Body of a robot arm's joint; it joins a drive on one axis to the next link at right angles. 180 a year. Datum: the drive's axis z, and the point where the link's axis x crosses it.

- The drive enters from the front. Its flange, 104 mm across and 5 thick, seats at z -45 with twelve M4 on a 95 circle; behind it the drive is 84 across. At -x, midway between two screws, the motor's 3 mm lead and the brake's 1.2 mm one stand out beside it.
- An output seal, 106 outside and 5 wide, ends flush with the front at z -62.
- At the rear, z 70, a cap plugs into a 96 bore, with four M2.5 on a 105 circle. A 90 mm circuit board passes there.
- The next link offers a socket, 92 across and 12 deep, its face at x 61, with twelve radial M4 at half depth. They start 15 degrees from -z toward +y and follow every 30, but the first is moved 5 degrees off pitch, to 20. A 1.5 mm O-ring lies in the socket's inner corner. Cables pass into it.

Adjoining covers are 114 across. Load: 108 N m steady, 150 peak. Dust, drips.

Two hollow cylinders crossing at right angles would waste most of a billet. At 180 a year a sand casting round a core suits better, in A356, machined only where something seats.

The barrel is 114 mm across, level with the covers, and the side stub 112, blended with a 3 mm radius. Walls are 4 mm for the casting's sake: 150 N m stresses the stub to about 4 MPa.

Three set-ups finish it. From the front come the seal's seat, the drive's seat at z -45 and its 84 mm bore. From the rear comes the 96 mm rim with its lead-in for the cap's O-ring. From the side comes the spigot, 91.9 mm across and 11.5 long, so that it seats on its shoulder and not on its end. Its 9 mm wall takes the radial M4 threads, and its 74 mm bore passes the cables.

A notch beside the drive's seat lets the leads through as the drive slides in. A small drilled mark on the barrel shows the joint's zero. The outside is powder coated.

CAD program (CadQuery, mm):

```python
"""Large housing."""

import cadquery as cq

d, wall, rear, side, stub, blend, web = 114, 4, 70, 61, 112, 3, 8
out, socket, neck, depth = 74, 92, 74, 12
rim, rim_h, cap_circle = 96, 11, 105
gear_d, gear_body, gear_circle = 104, 84, 95
seat, seat_h = -45, 10
lead = 3
radial = (4, 16, 12)
gear_screws = (4, 14, 12)
seal_seat, seal_width = 106, 5
PITCH = 0.45
EASY = 0.1
CORD = 1.5
ODD_SCREW = 5
front = depth - out
back = seat + seat_h
inside = d - 2 * wall


def sideways(x):
    """A workplane across the side stub's axis."""
    return cq.Workplane(cq.Plane(origin=(x, 0, 0), xDir=(0, 0, -1), normal=(1, 0, 0)))


# Barrel and side stub, blended.
barrel = cq.Workplane(cq.Plane(origin=(0, 0, front), xDir=(-1, 0, 0), normal=(0, 0, 1)))
housing = (
    barrel.circle(d / 2).extrude(rear - front)
    .union(sideways(0).circle(stub / 2).extrude(side))
    .edges().filter(lambda e: e.geomType() not in ("LINE", "CIRCLE"))
    .fillet(blend)
)

# The pilot that enters a tube socket; its chamfer crushes an O-ring into the socket's corner.
spigot = (
    sideways(side).circle((socket - EASY) / 2).extrude(depth - 0.5)
    .faces(">X").edges().chamfer(CORD)
)
housing = housing.union(spigot)

# What the core leaves hollow
stub_room = (
    sideways(0).circle(stub / 2 - wall).extrude(side - web)
    .faces(">X").edges().fillet(2.5)
    .intersect(
        cq.Workplane("XY", origin=(0, 0, back + 2))
        .box(2 * stub, 2 * stub, 2 * stub, centered=(True, True, False))
    )
)
neck_room = sideways(side - web - 2).circle(neck / 2).extrude(web + depth + 3)
barrel_room = (
    cq.Workplane("XZ")
    .moveTo(0, front)
    .lineTo((seal_seat + 1) / 2, front)  # the output seal's seat
    .lineTo(seal_seat / 2, front + 0.5)
    .lineTo(seal_seat / 2, front + seal_width)
    .lineTo((gear_d + 1) / 2, front + seal_width)
    .lineTo((gear_d + 1) / 2, seat)
    .lineTo((gear_body + 1) / 2, seat)
    .lineTo(gear_body / 2, seat + 0.5)
    .lineTo(gear_body / 2, back)
    .lineTo(inside / 2 - 3, back)
    .tangentArcPoint((3, 3))
    .lineTo(inside / 2, rear - rim_h - 8)
    .lineTo(rim / 2, rear - rim_h)
    .lineTo(rim / 2, rear - 0.8)
    .lineTo(rim / 2 + 0.8, rear)
    .lineTo(0, rear)
    .close()
    .revolve(360, (0, 0, 0), (0, 1, 0))
)
housing = housing.cut(stub_room.union(neck_room).union(barrel_room))

# Gear screws
housing = housing.cut(
    cq.Workplane("XY", origin=(0, 0, seat))
    .polarArray(gear_circle / 2, 180 / gear_screws[2], 360, gear_screws[2])
    .circle(gear_screws[0] / 2)
    .extrude(seat_h + 4)
)

# Lets the leads of motor and brake past the gear's seat as the drive goes in
housing = housing.cut(
    cq.Workplane("XY", origin=(-(gear_body + lead) / 2, 0, seat))
    .circle((lead + 2) / 2)
    .extrude(seat_h + 1)
)

# Blind tapped holes for the cap: the drill goes three pitches further than the thread.
m, thread = 2.5, 6
drill_d, drill_depth = m - PITCH, thread + 3 * PITCH
cap_screw = (
    cq.Workplane("XZ", origin=(cap_circle / 2, 0, rear))
    .polyline([
        (0, 0.5),
        (m / 2, 0.5),
        (m / 2, -thread),
        (drill_d / 2, -thread),
        (drill_d / 2, -drill_depth),
        (0, -drill_depth - 0.3 * drill_d),
    ])
    .close()
    .revolve(360, (0, 0, 0), (0, 1, 0))
)
for k in range(4):
    housing = housing.cut(cap_screw.rotate((0, 0, 0), (0, 0, 1), 45 + 90 * k))

# zero mark, which a screw of the adjoining cover at the front lines up with
zero_mark = (
    cq.Workplane("XZ", origin=(-d / 2, 0, front + 4))
    .polyline([(-0.5, 0), (-0.5, 1), (0.6, 1), (1.2, 0)])
    .close()
    .revolve(360, (0, 0, 0), (1, 0, 0))
)
housing = housing.cut(zero_mark)

# Radial screws of the spigot
hole_depth = (socket - neck) / 2 + 1
radial_screw = (
    cq.Workplane("XY", origin=(side + depth / 2, 0, -(socket / 2 - hole_depth)))
    .circle(radial[0] / 2)
    .extrude(-(hole_depth + 0.5))
)
for k in range(radial[2]):
    angle = (180 + 360 * k) / radial[2] + ODD_SCREW * (k == 0)
    housing = housing.cut(radial_screw.rotate((0, 0, 0), (1, 0, 0), angle))

result = housing
```
